- Body of an eight-channel air pump; channels 9 apart.
- Datum: middle of the row, underside; x forward, y along the row, z up, in mm. Top at z 50.
- From above, per channel: a 3 mm piston through an O-ring 3 x 1.5, under a 1.5 gland and a spring 4 long.
- From below, per channel: a cone with a 6.95 flange, 3 high, and a 4.95 stem reaching z 19. It yields 1.5 upward. Over the flange: a spring 10.3 long, a 1.5 gland, an O-ring 5 x 1.2.
- O-ring squeeze: 12 to 20%.
- Two 5 mm ejector rods slide at x 10, y ±33.5. Their 7 mm return springs are 18 long when pressed, then ending at z 54.
- Two 4 mm guide rods stand at x 10, y ±24.
- Back plate at x -10: M3 screws at y ±18, z 32 and 44; 5 mm dowels at y ±9, z 35.
- Seal plate on top, over the upper springs: M3 screws at x -5.5, y 0 and ±27.
- Cone plate underneath, under the flanges: M3 screws at x ±6, y ±18.
- Load: 15 N up per cone. 100 a year.

Sixteen seals need round, coaxial seats, and two rods slide in the block without oil. Acetal suits both; it is milled and the seats are reamed.

The upper seats are 5.5 mm across and 1.5 + 1.5 + 4 = 7 mm deep. That leaves the 1.5 mm O-ring 1.25 mm, a squeeze of 17%. The lower ones are 7 mm across, a squeeze of 15%, and 3 + 10.3 + 1.5 + 1.2 = 16 mm deep, with 2 mm of wall between neighbours. Stem bores run on to 20.5 mm, room for the 1.5 mm yield.

The cylinders are 3.3 mm, so the pistons clear their walls.

The ejector springs stand in pockets 14 mm deep, from z 36, which gives them their 18 mm.

Screw and dowel holes lie midway between channels. The back plate's screw holes take brass inserts; the other M3 threads are cut in the acetal. Each dowel bears 60 N on 5 x 6 mm, 2 MPa. The block measures 26 x 78 x 50 mm.

CAD program (build123d, mm):

```python
"""Cylinder block. Its underside, the brief's z 0, lies at z 194 here."""

from build123d import *

WAY = {"+X": (1, 0, 0), "-X": (-1, 0, 0), "+Y": (0, 1, 0), "-Y": (0, -1, 0), "+Z": (0, 0, 1), "-Z": (0, 0, -1)}
PITCH = {2.5: 0.45, 3: 0.5, 4: 0.7, 5: 0.8, 6: 1, 8: 1.25, 10: 1.5}  # ISO metric coarse threads


def grid(firsts, seconds):
    return [(a, b) for a in firsts for b in seconds]


def about(middle, width):
    return middle - width / 2, middle + width / 2


def square(middle, a, b):
    return grid(about(middle[0], a), about(middle[1], b))


def row(middle, pitch, count):
    return [middle + pitch * (k - (count - 1) / 2) for k in range(count)]


def on(side, level, spots):
    """Places on a face that looks toward side; each spot gives the two other coordinates."""
    k = "XYZ".index(side[1])
    x, y, z = WAY[side]
    return [Plane((*s[:k], level, *s[k:]), x_dir=(abs(z) - y, x, 0), z_dir=(x, y, z)).location for s in spots]


WELL_PITCH = 9
BACK_X = (-16, -10)
BLOCK_X, BLOCK_HALF, BLOCK_Z, BLOCK_CORNER = (BACK_X[1], 16), 39, (194, 244), 3
BLOCK_SCREWS, BLOCK_DOWELS, DOWEL_D = grid((-18, 18), (226, 238)), grid((-9, 9), [229]), 5
CHANNELS = grid([0], row(0, WELL_PITCH, 8))
SOCKET_D = 7
SOCKET_DEEP = 16
STEM_D = 5
STEM_TOP = 19
CONE_LIFT = 1.5
CONE_SCREWS = square((0, 0), 12, 36)
PISTON_D = 3
CYLINDER_D = PISTON_D + 0.3
SEAL_D = 5.5
SEAL_DEEP = 7
KEEPER_SCREWS = grid([-5.5], (-27, 0, 27))
GUIDES = grid([10], (-24, 24))
RODS = grid([10], (-33.5, 33.5))
GUIDE_SEAT = 10
ROD_D = 5
SPRING_POCKET = (7.4, 14)


def block(x, y, z, mode=Mode.ADD):
    with Locations((min(x), min(y), min(z))):
        Box(abs(x[1] - x[0]), abs(y[1] - y[0]), abs(z[1] - z[0]), align=Align.MIN, mode=mode)


def drill(places, d, depth=None):
    with Locations(places):
        Hole(d / 2, depth)


def tap(places, d, depth):
    """A blind thread, with its core hole two pitches deeper."""
    drill(places, d, depth)
    drill(places, d - PITCH[d], depth + 2 * PITCH[d])


low, top = BLOCK_Z
with BuildPart() as p:
    block(BLOCK_X, (-BLOCK_HALF, BLOCK_HALF), BLOCK_Z)
    fillet(p.edges().filter_by(Axis.Z), BLOCK_CORNER)
    drill(on("+Z", top, CHANNELS), CYLINDER_D)
    drill(on("+Z", top, CHANNELS), SEAL_D, SEAL_DEEP)
    drill(on("-Z", low, CHANNELS), SOCKET_D, SOCKET_DEEP)
    drill(on("-Z", low, CHANNELS), STEM_D, STEM_TOP + CONE_LIFT)
    drill(on("+Z", top, RODS), ROD_D + 0.2)
    drill(on("+Z", top, RODS), *SPRING_POCKET)
    drill(on("+Z", top, GUIDES), 3.95, GUIDE_SEAT + 0.6)
    tap(on("+Z", top, KEEPER_SCREWS) + on("-Z", low, CONE_SCREWS), 3, 9)
    drill(on("-X", BLOCK_X[0], BLOCK_SCREWS), 4, 7)
    drill(on("-X", BLOCK_X[0], BLOCK_DOWELS), DOWEL_D, 7)

result = p.part
```
